- One of two upright sides of a small drawer box on a kitchen wall. 6,000 a year; left and right may differ, but one kind is cheaper.
- Datum: the side's mid-height, and the face of the backboard behind it.
- Between backboard and front panel there are 57 mm.
- Behind: two 3 mm wood screws through the backboard, at heights ±10, entering 15 mm.
- In front: two 6 mm dowels at heights ±10, reaching 12 mm into the side; glued.
- Top board: a tongue 6 thick and 6 long, centred at +22.5. Floor: 6 thick, centred at −22.5, also entering 6 mm. Both run the full depth and are glued.
- The front panel hides the side if it stays within 67 mm of height and 14 mm of thickness.
- It carries a drawer of under 150 g with its coffee.

Beech, sawn to 63 × 57 × 12 mm, then grooved and drilled. The load is trifling, so the joints set the sizes.

At 12 mm thick, a 6 mm groove leaves 6 mm behind it, and a 6 mm dowel has 3 mm of wood on each side. At 63 mm high, 6 mm of wood remains beyond each groove, so the floor rests on solid wood as well as on glue.

The dowel holes are 12.5 mm deep, which leaves 0.5 mm for glue at the bottom. The screws get 2.1 mm pilots, 17 mm deep for 15 mm of screw, so the wood doesn't split and the tips don't bottom.

Grooves and holes lie evenly about the mid-height. Turned upside down, the same piece makes the other side.

CAD program (FreeCAD, mm):

```python
"""Box side. Grooves for top and floor on the +x face, dowel holes in front, pilot holes behind"""

from math import radians, tan
import FreeCAD as App
import Part
from FreeCAD import Vector

WINDOW_H = 39
BOX_T, BOX_DEPTH, GROOVE = 12, 57, 6
BOX_H = WINDOW_H + 2 * BOX_T
GROOVE_Y = (WINDOW_H + GROOVE) / 2
FIXING_PITCH = 20
DOWEL_D = 6
DOWEL_L = 20
DOWEL_IN_FRONT = 8
GLUE_ROOM = 0.5
BOX_PILOT_D = 2.1
BOX_PILOT_L = 17
DRILL_POINT = 118


def drilled(diameter, depth):
    """A blind hole down from the origin, with the drill's point."""
    r = diameter / 2
    down = Vector(0, 0, -1)
    shank = Part.makeCylinder(r, depth, Vector(0, 0, 0), down)
    point = Part.makeCone(r, 0, r / tan(radians(DRILL_POINT / 2)), Vector(0, 0, -depth), down)
    return shank.fuse(point)


dowel_hole = drilled(DOWEL_D, DOWEL_L - DOWEL_IN_FRONT + GLUE_ROOM)
dowel_holes = [
    dowel_hole.translated(Vector(0, y, BOX_DEPTH))
    for y in (-FIXING_PITCH / 2, FIXING_PITCH / 2)
]

pilot_hole = drilled(BOX_PILOT_D, BOX_PILOT_L).rotated(Vector(0, 0, 0), Vector(1, 0, 0), 180)
pilot_holes = [
    pilot_hole.translated(Vector(0, y, 0))
    for y in (-FIXING_PITCH / 2, FIXING_PITCH / 2)
]

grooves = [
    Part.makeBox(GROOVE, GROOVE, BOX_DEPTH, Vector(BOX_T / 2 - GROOVE, y - GROOVE / 2, 0))
    for y in (-GROOVE_Y, GROOVE_Y)
]

side = Part.makeBox(BOX_T, BOX_H, BOX_DEPTH, Vector(-BOX_T / 2, -BOX_H / 2, 0))
side = side.cut(grooves + dowel_holes + pilot_holes).removeSplitter()

result = side
Part.show(result)
```
